A guide rail 34 mm wide has to lie straight and flat on a welded 4 m bed, and this piece is the longer of the two seats under it. Take the bed's middle, the rail's centre line and the beam's top as datum. The seat runs from -40 mm, where the next seat begins, to the rail's end at 1,950 mm. It holds the rail's underside at 12 mm. The beam below is 100 mm wide with corners of R18. M8 rail screws stand at 0 mm and every 80 mm from there, and reach 18 mm below the rail. The carriage's blocks pass 7.5 mm above the rail's underside. An emergency stop lifts the rail with 47 kN. The mill takes 2,440 mm in one hold. 120 are needed a year.

Welding will pull the bed out of true, so the accurate faces must be cut afterwards. The seat starts as S235 flat bar, 70 x 20 mm, welded to the beam. Milling takes 8 mm off where the rail lies, which leaves 12 mm and removes the distortion.

On the rail's inner side a shoulder 18 mm wide and 4 mm high remains. The rail is clamped against it, so the mill sets its straightness. The blocks clear the shoulder by 3.5 mm.

At 1,990 mm the seat fits the mill in one hold. Its joint falls midway between two screws. The 70 mm width covers the beam's 64 mm flat, and the round corners leave a groove along each edge for the weld. Twenty-five M8 threads go right through, so the screws' last 6 mm can bite in the beam.

The model, in CadQuery:

```python
"""Long rail seat."""

import cadquery as cq

SEAT_W, SEAT_T = 70, 12
SEAT_SHOULDER = 4
SEAT_JOINT = 40  # each seat is two bars, butt welded near the middle, as the gantry mill takes half the bed at a time
RAIL_L = 3900
RAIL_W = 34
RAIL_PITCH = 80
RAIL_HOLES = 49
RAIL_SCREW = 8


def row(count, pitch, middle=0):
    return [middle + (k - (count - 1) / 2) * pitch for k in range(count)]


RAIL_SCREW_X = row(RAIL_HOLES, RAIL_PITCH)
LONG_SEAT = (-SEAT_JOINT, RAIL_L / 2)


def within(span, places):
    return [x for x in places if span[0] < x < span[1]]


span = LONG_SEAT

result = (
    cq.Workplane("YZ", origin=(span[0], 0, 0))
    .polyline([
        (-SEAT_W / 2, 0),
        (SEAT_W / 2, 0),
        (SEAT_W / 2, SEAT_T),
        (-RAIL_W / 2, SEAT_T),  # the rail lies against the shoulder on its inner side
        (-RAIL_W / 2, SEAT_T + SEAT_SHOULDER),
        (-SEAT_W / 2, SEAT_T + SEAT_SHOULDER),
    ])
    .close()
    .extrude(span[1] - span[0])
    .copyWorkplane(cq.Workplane("XY", origin=(0, 0, SEAT_T)))
    .pushPoints([(x, 0) for x in within(span, RAIL_SCREW_X)])
    .hole(RAIL_SCREW)
)
```
